This piece is the fixed neck of a humanoid robot, between its torso and the block under its head. Coordinates are from the midplane (x), forward (y) and up from the plinth (z), in mm.

It stands on a flat seat at z 772, 46 wide, with pilot holes for 2.9 mm screws at x ±14, y 31. Behind the torso, whose back is at y -41, an M6 bolt crosses at y -70, z 743, between two 20 mm round faces at x ±22.5. The head's block sits at z 855. Its pocket is 36.4 wide, runs from y -8 to 10.2, and is 13.2 deep; two 2.9 mm screws enter it from behind at x ±14, z 862.

Two 1.5 mm leads and one of 3 mm run through the neck. The head weighs 0.8 kg, centred 85 mm forward of the pocket, and its drives can add 2.9 N m. Dry room, 20 a year.

Weight and drive together make about 3.6 N m at the top of the neck. Over its 33 mm depth that is some 110 N in the front and back members, under 1 MPa, so most of a solid neck would be idle material.

I make it two lattices, each 19 mm thick, with 3.4 mm struts between three- and four-sided windows. The 7 mm gap between them takes the leads. The tenon joins them at the top and a 13 mm collar round the bolt at the bottom, which also stops the bolt from squeezing them together.

The foot is screwed at the front and the rear leg reaches down behind the torso to the bolt, so the head's forward pull acts on a long base. Round the bolt each outer side of the leg is cut back by 0.2 mm. That leaves 44.6 mm between the two round faces, which are 45 mm apart, and the same play as the tenon has at its sides. At the lattices' full 45 mm there would be none, and the prints could jam as the neck is lowered in. The tenon is 13 mm high with a chamfered top, and takes the block's screws crosswise.

Sintered nylon prints the lattice without supports, and the windows run straight through, so the powder falls out.

The model, in build123d:

```python
"""Neck truss."""

from collections import namedtuple
from functools import cache
from build123d import *

X, Y, Z = Vector(1, 0, 0), Vector(0, 1, 0), Vector(0, 0, 1)
Fix = namedtuple("Fix", "kind at way grip")  # a screw: its standard, the seat of its head, the way it comes from, the length it clamps
PLAY = 0.2  # between mating prints
SHOULDER_Z = 737
CHEST_SEAT = 35
PIVOT_Y = -70
PIVOT_Z = 743
PIVOT_BOLT = Fix("ISO4762 M6x90", (-41, PIVOT_Y, PIVOT_Z), -X, 82)
TRUSS_HALF, TRUSS_GAP, TRUSS_TOP, TRUSS_LOBE, STRUT = 22.5, 7, 855, 16, 3.4
TRUSS_SEAT = SHOULDER_Z + CHEST_SEAT
TRUSS_SIDE = ((37, TRUSS_SEAT), (35, 785), (20, 804), (15, 827), (18, TRUSS_TOP), (-15, TRUSS_TOP), (-52, 795), (-83, 752), (-56, 736), (-52, 760),
              (-44, TRUSS_SEAT))
TRUSS_NODES = ((14, 851), (12, 836), (15, 815), (28, 777), (-11, 851), (-22, 831), (-43, 796), (-49, 777), (-5, 825), (-11, 806), (-3, 777), (-32, 814))
TRUSS_CELLS = ((0, 1, 5, 4), (1, 2, 8), (1, 8, 5), (5, 8, 11), (8, 2, 9), (8, 9, 6, 11), (2, 3, 9), (9, 3, 10), (9, 10, 6), (6, 10, 7))
TRUSS_SCREWS = [Fix("TAPPING 2.9x16", (s * 14, 31, TRUSS_SEAT + 6), Z, 6) for s in (-1, 1)]
TENON = (18, -8, 10, 13)  # half width, back, front, height
BLOCK_SCREWS = [Fix("TAPPING 2.9x19", (s * 14, -12, 862), -Y, 4) for s in (-1, 1)]


def spot(axis, h, u=0, v=0):
    """The point h along an axis, at u, v on the other two, in the order x, y, z."""
    return Vector({"x": (h, u, v), "y": (u, h, v), "z": (u, v, h)}[axis])


def turned(axis, profile, u=0, v=0):
    """A solid of revolution from its (radius, height) corners."""
    face = Face(Wire.make_polygon([spot(axis, h, u + r, v) for r, h in profile]))
    return Solid.revolve(face, 360, Axis(spot(axis, 0, u, v), spot(axis, 1)))


def rod(axis, d, a, b, u=0, v=0):
    return Solid.make_cylinder(d / 2, abs(b - a), Plane(spot(axis, min(a, b), u, v), z_dir=spot(axis, 1)))


def prism(axis, a, b, corners, r=0):
    """An outline on the other two axes, its corners rounded to r, from a to b."""
    face = Face(Wire.make_polygon([spot(axis, a, u, v) for u, v in corners]))
    return Solid.extrude(face.fillet_2d(r, face.vertices()) if r else face, spot(axis, b - a))


def block(x0, x1, y0, y1, z0, z1, r=0, axis="z"):
    (a, b), (u0, u1), (v0, v1) = {"x": ((x0, x1), (y0, y1), (z0, z1)), "y": ((y0, y1), (x0, x1), (z0, z1)), "z": ((z0, z1), (x0, x1), (y0, y1))}[axis]
    return prism(axis, a, b, [(u0, v0), (u1, v0), (u1, v1), (u0, v1)], r)


def inset(corners, by):
    """A convex outline drawn in on all sides."""
    face = Face(Wire.make_polygon([(u, v, 0) for u, v in corners]).offset_2d(-by, kind=Kind.INTERSECTION))
    return [((e @ 0).X, (e @ 0).Y) for e in face.outer_wire().order_edges()]


def cut(*solids):
    add(list(solids), mode=Mode.SUBTRACT)


HEADS = {"ISO4762": {2: (3.8, 2), 3: (5.5, 3), 4: (7, 4), 5: (8.5, 5), 6: (10, 6)}, "ISO7380-2": {3: (6.9, 1.65), 4: (9.4, 2.2), 5: (11.8, 2.75)},
         "WAFER": {2: (6, 1.3)}, "TAPPING": {2.2: (4.2, 1.8), 2.9: (5.5, 2.4)}}
CLEARANCE = {2: 2.4, 2.2: 2.6, 2.9: 3.3, 3: 3.4, 4: 4.5, 5: 5.5, 6: 6.6}
PILOT = {2.2: 1.7, 2.9: 2.3}
INSERTS = {2: 3, 3: 6, 4: 8}


def screw_sizes(kind):
    """Thread, length, head diameter and head height."""
    family, size = kind.split()
    d, length = map(float, size.lstrip("M").split("x"))
    return (d, length, *HEADS[family][d])


def seat(fix):
    return Plane(fix.at, z_dir=fix.way).location


def holes(fixes, room=30, at=Location()):
    """Clearance holes, counterbored for the head over room."""
    out = []
    for fix in fixes:
        d, _, head, _ = screw_sizes(fix.kind)
        r, end = CLEARANCE[d] / 2, -fix.grip - 0.4
        top = [(0, room), (head / 2 + 0.3, room), (head / 2 + 0.3, 0), (r, 0)] if room else [(0, 0.4), (r, 0.4)]
        out.append(at * seat(fix) * turned("z", [*top, (r, end), (0, end)]))
    return out


def pilots(fixes, at=Location(), past=1):
    """Pilot holes of thread-forming screws, which run on past their tips, or the seats of heat-set inserts."""
    out = []
    for fix in fixes:
        d, length, _, _ = screw_sizes(fix.kind)
        if fix.kind.startswith("TAPPING"):
            shape = [(0, 0.6 - fix.grip), (PILOT[d] / 2, 0.6 - fix.grip), (PILOT[d] / 2, -length - past), (0, -length - past)]
        else:
            floor = -fix.grip - INSERTS[d] - 1.5
            shape = [(0, 0.6 - fix.grip), (d / 2 + 0.5, 0.6 - fix.grip), (d / 2 + 0.5, floor), (0, floor)]
        out.append(at * seat(fix) * turned("z", shape))
    return out


@cache
def make_neck_truss():
    with BuildPart() as truss:
        add(prism("x", -TRUSS_HALF, TRUSS_HALF, TRUSS_SIDE))
        add(rod("x", 2 * TRUSS_LOBE, -TRUSS_HALF, TRUSS_HALF, PIVOT_Y, PIVOT_Z))
        cut(*[prism("x", -TRUSS_HALF, TRUSS_HALF, inset([TRUSS_NODES[k] for k in cell], STRUT / 2)) for cell in TRUSS_CELLS])
        cut(block(-TRUSS_GAP / 2, TRUSS_GAP / 2, -100, 50, 712, TRUSS_TOP))  # gap between the two lattices
        add(rod("x", 13, -TRUSS_GAP / 2, TRUSS_GAP / 2, PIVOT_Y, PIVOT_Z))
        # play between the round faces at the bolt
        cut(*[rod("x", 2 * TRUSS_LOBE + 1, s * (TRUSS_HALF - PLAY), s * (TRUSS_HALF + 1), PIVOT_Y, PIVOT_Z) for s in (-1, 1)])
        half, back, front, high = TENON
        tenon = block(-half, half, back, front, TRUSS_TOP, TRUSS_TOP + high, 2)
        add(tenon.chamfer(1, None, tenon.edges().group_by(Axis.Z)[-1]))
        cut(*holes([PIVOT_BOLT], 0), *holes(TRUSS_SCREWS), *pilots(BLOCK_SCREWS))
    return truss.part


result = make_neck_truss()
```
